A small classroom robot pushes itself along on two rear wheels, and each needs a tyre: 40,000 a year.

Take the middle of the rim, on its axis, as datum.
- The rim's barrel is 52 mm across and 18 mm wide.
- Twelve ribs on the barrel, each 1.6 mm wide and 1 mm high, run from 6.4 mm one side of the middle to 6.4 mm the other.
- The floor is 33 mm below the axis.
- The motor's driving wheel turns 0.5 mm inboard of the barrel's inner edge, so nothing may stand out past that edge.

Each wheel carries up to 2.5 N and drives both ways, on smooth tables and a 1 in 10 ramp. In turns the tyre scrubs sideways. Children fit it by hand, without glue, and may take it off again. It should look like a real tyre.

With only 2.5 N on the wheel, grip has to come from a soft surface. TPE of 60 Shore A gives that, and is injection moulded on a floating core from which the tyre is stretched off.

The floor and barrel leave 7 mm of height. Solid, that would be heavy and slow to cool, so the section is hollow with 2.5 mm walls and open towards the rim. The hollow is 13 mm wide and takes the 12.8 mm ribs with 0.1 mm at each end, which keeps the tyre from walking sideways off the barrel.

The beads are moulded at 50.8 mm and stretch 1.2 mm onto the barrel, about 2.4 %. On the way on or off, one bead must pass over the ribs, which are 54 mm across: 3.2 mm, or 6.3 %. With a modulus of about 3.5 MPa that is 0.22 MPa, and on the 12 mm² of one bead and its side wall a pull of about 3 N, still easy for a child's hands. The tyre is 18 mm wide, flush with the rim.

Three grooves, 0.8 mm wide and up to 0.6 mm deep, and 60 notches on each shoulder give the look of a tread. At least 1.9 mm of wall remains under the grooves.

The model, in build123d:

```python
"""Tyre. A hollow section about z = 0, with three grooves and notched shoulders."""

from build123d import *

TYRE_D, TYRE_W, TYRE_SHOULDER, TYRE_CROWN, TYRE_STEP = 66, 18, 2, 0.4, (1.1, 0.4)
TYRE_WALL, TYRE_STRETCH = 2.5, 1.2
GROOVE_PITCH, GROOVE_W, GROOVE_H = 4.6, 0.8, 0.6
NOTCHES, NOTCH_W, NOTCH_L, NOTCH_H = 60, 1.2, 3, 1.3
RIM_D = 52

bead, tread, side = (RIM_D - TYRE_STRETCH) / 2, TYRE_D / 2, TYRE_W / 2
step_r, step_z = RIM_D / 2 + TYRE_STEP[0], side - TYRE_STEP[1]
with BuildPart() as part:
    with BuildSketch(Plane.XZ) as section:
        with BuildLine():
            Polyline((tread - TYRE_CROWN, side), (step_r + TYRE_STEP[1], side), (step_r, step_z), (bead, step_z),
                     (bead, -step_z), (step_r, -step_z), (step_r + TYRE_STEP[1], -side), (tread - TYRE_CROWN, -side))
            ThreePointArc((tread - TYRE_CROWN, -side), (tread, 0), (tread - TYRE_CROWN, side))
        make_face()
        fillet(section.vertices().group_by(Axis.X)[-1], TYRE_SHOULDER)
        with Locations((bead, 0)):
            RectangleRounded(2 * (tread - TYRE_WALL - bead), TYRE_W - 2 * TYRE_WALL, 1, mode=Mode.SUBTRACT)
        with Locations((tread, 0)), GridLocations(0, GROOVE_PITCH, 1, 3):
            SlotOverall(2 * GROOVE_H, GROOVE_W, mode=Mode.SUBTRACT)
    revolve(axis=Axis.Z)
    with Locations((0, 0, side), (0, 0, -side)), PolarLocations(tread, NOTCHES, start_angle=180 / NOTCHES):
        Box(2 * NOTCH_H, NOTCH_W, 2 * NOTCH_L, mode=Mode.SUBTRACT)

result = part.part
```
